A robot vacuum has two side brushes, and we need the hub that carries the bristles: 200,000 a year. Heights are from the floor.

The hub hangs on a turning shaft that ends in a hexagon, 5 mm across flats, from 17 mm down to 7.2 mm, with a pilot for a 2.2 mm screw in its end. Round the shaft the body has a 9.2 mm bore that opens at 12 mm into a recess 27 mm wide; the body's underside is at 6 mm. The hub should have 0.6 mm of vertical play under the recess's roof. Bristles come as bundles 2.6 mm thick with anchor wire, and their tips must sweep the floor 38 mm from the axis. The brush turns at 160 rpm, its drive slips at 16 mN·m, and it must ride over tile edges. Our moulds can have two slides at most.

The bristles must leave the hub below the body and still press on the floor, so the bundles slope down by 20 degrees. Left straight, they would end 4 to 5 mm below the floor; bending gives them a light pressure.

Nine bundles sit in three groups of three, 36 degrees apart. Their sloping 2.5 mm holes point nine ways, which no two-slide mould can form. The hub is therefore moulded plain in polypropylene and drilled in a jig. Starting 5.5 mm from the axis, the holes keep about 1 mm of wall between them.

The disc is 22 mm across, and its 3.6 mm of ground clearance takes it over tile edges lower than that. It can't climb higher ones: the rim's bevel stands 70 degrees to the floor, so even without friction the push would have to be 2.7 times the load it lifts. The bevel gives the drill a square start. Its dished underside hides the screw's head. The screw pulls a 1.5 mm floor against the end of the hexagon, and the hexagon takes the torque. An 8.9 mm neck reaches up into the body's bore, and the shoulder at 11.4 mm leaves the 0.6 mm of play.

The part in CadQuery (millimetres):

```python
"""Brush hub."""

import math
import cadquery as cq

THIN = 1.5  # inner mouldings
SEAT_DRAFT = 0.6  # ribs, bores and deep walls
SHAFT_PLAY = 0.15  # of the hexagon in its socket, across flats
LEAD = 0.3  # lead-in chamfer
SMALL_CLEAR = 2.5
TUFT_PITCH = 36
FANS = 3  # of three tufts each
TUFT_HOLE = 2.5
TUFT_HELD = 5.5
TUFT_ROOT = 5.5
TUFT_Z = 7.5
TUFT_DROOP = 20
HUB_D, HUB_LEVEL, HUB_NECK, HUB_TOP = 22, (3.6, 7.8), 8.9, 17
HEX_AF, HEX_Z = 5, 7.2  # the hub is screwed against the end of the hexagon
DRUM_TOP = 12
BRUSH_PLAY = 0.6  # vertical play under the recess's roof


def lean(height, draft):
    return height * math.tan(math.radians(draft))


def brush_hub_blank():
    """A dished disc that slopes with its tufts; its bevelled rim lies square to them."""
    (low, high), rim, seat = HUB_LEVEL, HUB_D / 2, HEX_Z - THIN
    collar, shoulder = HUB_NECK / 2 + 1, DRUM_TOP - BRUSH_PLAY
    neck_top = HUB_NECK / 2 - lean(HUB_TOP - shoulder, SEAT_DRAFT)
    toe = rim - lean(high - 1.2 - low, TUFT_DROOP)
    profile = [(0, seat), (toe - lean(seat - low, 90 - TUFT_DROOP), seat), (toe, low), (rim - 0.03, high - 1.2), (rim, high),
               (collar + 0.1, high + lean(rim - collar, TUFT_DROOP)), (collar, shoulder), (HUB_NECK / 2, shoulder),
               (neck_top, HUB_TOP - LEAD), (neck_top - LEAD, HUB_TOP), (0, HUB_TOP)]
    section = cq.Sketch().polygon(profile + profile[:1]).vertices("<Y").fillet(0.5)
    body = cq.Workplane("XZ").placeSketch(section).revolve(360, (0, 0, 0), (0, 1, 0))
    socket = (
        cq.Workplane(cq.Plane(origin=(0, 0, HUB_TOP), xDir=(1, 0, 0), normal=(0, 0, -1)))
        .polygon(6, (HEX_AF + SHAFT_PLAY) / math.cos(math.radians(30)))
        .extrude(HUB_TOP - HEX_Z, taper=SEAT_DRAFT)
    )
    screw_hole = cq.Workplane("XY", origin=(0, 0, seat)).circle(SMALL_CLEAR / 2).extrude(HEX_Z - seat)
    mouth_r = (HEX_AF + 1.2) / 2
    mouth = cq.Workplane(obj=cq.Solid.makeCone(mouth_r - 1, mouth_r, 1, cq.Vector(0, 0, HUB_TOP - 1)))
    return body.cut(socket).cut(screw_hole).cut(mouth)


hub = brush_hub_blank()

# drilled for the tufts
droop = math.radians(TUFT_DROOP)
tuft = (
    cq.Workplane(cq.Plane(origin=(TUFT_ROOT, 0, TUFT_Z), xDir=(0, 1, 0), normal=(math.cos(droop), 0, -math.sin(droop))))
    .circle(TUFT_HOLE / 2)
    .extrude(TUFT_HELD + 1)
)
for fan in range(FANS):
    for k in (-1, 0, 1):
        hub = hub.cut(tuft.rotate((0, 0, 0), (0, 0, 1), fan * 360 / FANS + k * TUFT_PITCH))

result = hub
```
